The liquid tank of a crop-spraying drone sits in the airframe between two side rails.

Datum: centre of the outlet's lower face; z up along the outlet's axis, y aft, x to the left. The axis leans 5° forward.

- Holds 40 litres of spray mix, and stands 3 g.
- Rails: inner faces at x = ±150, tops at z = 316 over y = 0, rising 6° aft. Above the rails it may spread to x = ±230.
- A cross beam, 46 mm high, joins the rails in front of the tank. The middle of its aft face lies at y = -232, z = 252; the face leans 5° aft going up.
- Three weighing supports need flat seats: two at x = ±167, y = 68, z = 346, rising 6° aft; one at x = 0, y = -242, z = 311, falling 5° aft.
- The battery's front face passes y = 129 at z = 347, leaning 5° aft going up.
- Filler neck: 108 mm outside, tilted 10° outward, the centre of its rim at x = 131, y = 0, z = 527.
- Outlet: 25 mm bore at the lowest point.
- A flow meter on the back wall, 96 mm wide and 124 mm high with its nuts, centred on x = 0, z = 142, needs a recess 10 mm deep.
- Resists farm chemicals; 40,000 a year.

A closed 40 litre body with one neck is a job for blow moulding, and HDPE resists the chemicals and can be welded. The nominal wall is 3 mm.

The belly is 290 mm wide, which leaves 5 mm to each rail. Above the rails the body widens to 422 mm, because the belly alone holds too little. The shoulders thus formed are the two rear seats, and a lug at the front is the third. Each is sloped to suit its support.

Filler and outlet both lie in the plane y = 0, where the mould parts, so neither needs a slide. The floor falls toward a 38 mm sump, which is drilled to 25 mm after moulding.

Edges are rounded by 14 mm on the main bodies, so that the parison does not thin out at corners. The back wall has the 10 mm recess.

By its blocks the tank holds about 24.6 litres below the shoulders and 17.5 above them, 42 in all. So 40 litres leave about 2 litres of air; a filling test must confirm it.

The part in CadQuery (millimetres):

```python
"""Tank. The origin lies on the outlet's axis, 247 above the outlet's lower face."""

import math
import cadquery as cq

UP = (0, 0, 1)
DOWN = (0, 0, -1)
FORE = (0, -1, 0)
AFT = (0, 1, 0)
SIDES = (1, -1)
TANK_WALL = 3
TANK_EDGE = 14
TANK_BACK, SUMP_Z, SUMP_D, SUMP_BORE = 76, -247, 38, 25
SHOULDER = ((0, 0, 92), (0, 0.105, -1))
TANK_TOP = [((211, 0, 0), (1, -0.02, 0)), ((211, 0, 0), (1, 0.02, 0)), ((0, 0, 250), (0, 0.087, 1)), ((0, 0, 250), (0, -0.03, 1)), ((211, 0, 222), (0.65, -0.04, 0.75)), ((211, 0, 222), (0.65, 0.08, 0.75)),
            ((0, -112, 246), (0, -0.63, 0.77)), ((0, -238, 0), FORE), ((62, -238, 0), (0.42, -0.9, 0)), ((0, 124, 100), (0, 1, -0.087)), ((160, 124, 100), (0.7, 0.7, -0.06)), ((0, 112, 240), (0, 0.7, 0.7)),
            SHOULDER, ((0, 0, 92), (0, -0.03, -1))]
TANK_BELLY = [((145, 0, 0), (1, -0.02, 0)), ((145, 0, 0), (1, 0.02, 0)), ((0, -224, 0), FORE), ((112, -224, 0), (0.7, -0.7, 0)), ((0, -224, -110), (0, -0.93, -0.36)), ((0, 0, -238), (0, -0.24, -1)), ((0, 0, -238), (0, 0.08, -1)),
              ((145, 0, -212), (0.36, -0.22, -1)), ((145, 0, -212), (0.36, 0.06, -1)), ((0, TANK_BACK, 0), AFT), ((0, 0, 128), UP)]
RECESS, TANK_PADS = 10, (96, -125)  # the flow meter lies in a recess of the back wall
TANK_RECESS = [((70, TANK_BACK, 0), (0.6, -0.8, 0)), ((0, TANK_BACK - RECESS, 0), FORE), ((0, TANK_BACK, 26), (0, -0.8, 0.6)), ((0, TANK_BACK, -196), (0, -0.8, -0.6)), ((0, 120, 0), AFT)]
TANK_NOTCH = [((32, 0, 232), (0.7, 0, -0.7)), ((0, 0, 232), DOWN), ((0, 0, 290), UP), ((0, -300, 0), FORE), ((0, 200, 0), AFT)]
LUG_SOLE = ((0, -240, 64), (0, -0.087, -1))
TANK_LUG = [((40, -240, 0), (1, -0.1, 0)), LUG_SOLE, ((0, -240, 112), (0, -0.4, 1)), ((0, -258, 0), FORE), ((0, -190, 0), AFT)]
FILLER_AT, FILLER_LEAN, FILLER_D, FILLER_HIGH = (126, 0, 250), 10, 108, 30


def tan(a):
    return math.tan(math.radians(a))


def bar(r, start, end):
    """A round bar about z."""
    return cq.Workplane("XY", origin=(0, 0, start)).transformed(rotate=(0, 0, 37)).circle(r).extrude(end - start)


def faceted(facets, r, inset=0):
    """A body bounded by facets (a point, the outward normal) and their images across x = 0, with all edges rounded by r; inset gives the room inside a wall."""
    core = cq.Workplane("XY").box(2400, 2400, 2400)
    for (x, y, z), (i, j, k) in facets:
        for side in SIDES if i else (1,):
            plane = cq.Plane(origin=(side * x, y, z), normal=(side * i, j, k))
            core = core.cut(cq.Workplane(plane).workplane(offset=-r).rect(6000, 6000).extrude(3000))
    # the outer skin of a shell grown around the sharp core has the rounded edges
    skins = core.solids().val().shell([], r - inset).Shells()
    return cq.Solid.makeSolid(max(skins, key=lambda s: s.BoundingBox().DiagonalLength))


FILLER = cq.Location(FILLER_AT, (0, 1, 0), FILLER_LEAN)


def blended(body, other, r, cut=False):
    """Joins or cuts two bodies, and rounds the edges where they meet."""
    both = (body.cut(other) if cut else body.fuse(other)).clean().Solids()[0]
    fresh = cq.Compound.makeCompound(both.Edges()).cut(*body.Edges(), *other.Edges())
    spots = [e.positionAt(0.5) for e in fresh.Edges()]
    seams = [e for e in both.Edges() if any((e.positionAt(0.5) - p).Length < 0.01 for p in spots)]
    return both.fillet(r, seams).Solids()[0]


def tank_body(inset=0, neck=FILLER_HIGH):
    body = blended(faceted(TANK_TOP, TANK_EDGE, inset), faceted(TANK_NOTCH, 8, -inset), 8 - inset, cut=True)
    spout = bar(FILLER_D / 2 - inset, -25, neck).solids().val().moved(FILLER)
    sump = bar(SUMP_D / 2 - inset, SUMP_Z + inset, -225)
    if inset:
        sump = sump.faces("<Z").edges().fillet(inset)
    sump = sump.solids().val()
    for other, blend in ((faceted(TANK_BELLY, TANK_EDGE, inset), 5), (faceted(TANK_LUG, 8, inset), 3), (spout, 3), (sump, 3)):
        body = blended(body, other, blend + inset)
    body = blended(body, faceted(TANK_RECESS, 6, -inset), 6 - inset, cut=True)
    pads = [
        cq.Solid.makeCone(12, 12 - 2 * tan(65), 2, cq.Vector(side * TANK_PADS[0], TANK_BACK - inset - 1, TANK_PADS[1]), cq.Vector(*AFT))
        for side in SIDES
    ]
    return body.fuse(*pads).clean().Solids()[0]


outlet = cq.Workplane("XY", origin=(0, 0, SUMP_Z)).circle(SUMP_BORE / 2).extrude(TANK_WALL + 2)

result = (
    cq.Workplane(obj=tank_body())
    .cut(cq.Workplane(obj=tank_body(TANK_WALL, FILLER_HIGH + 1)))
    .cut(outlet)
)
```
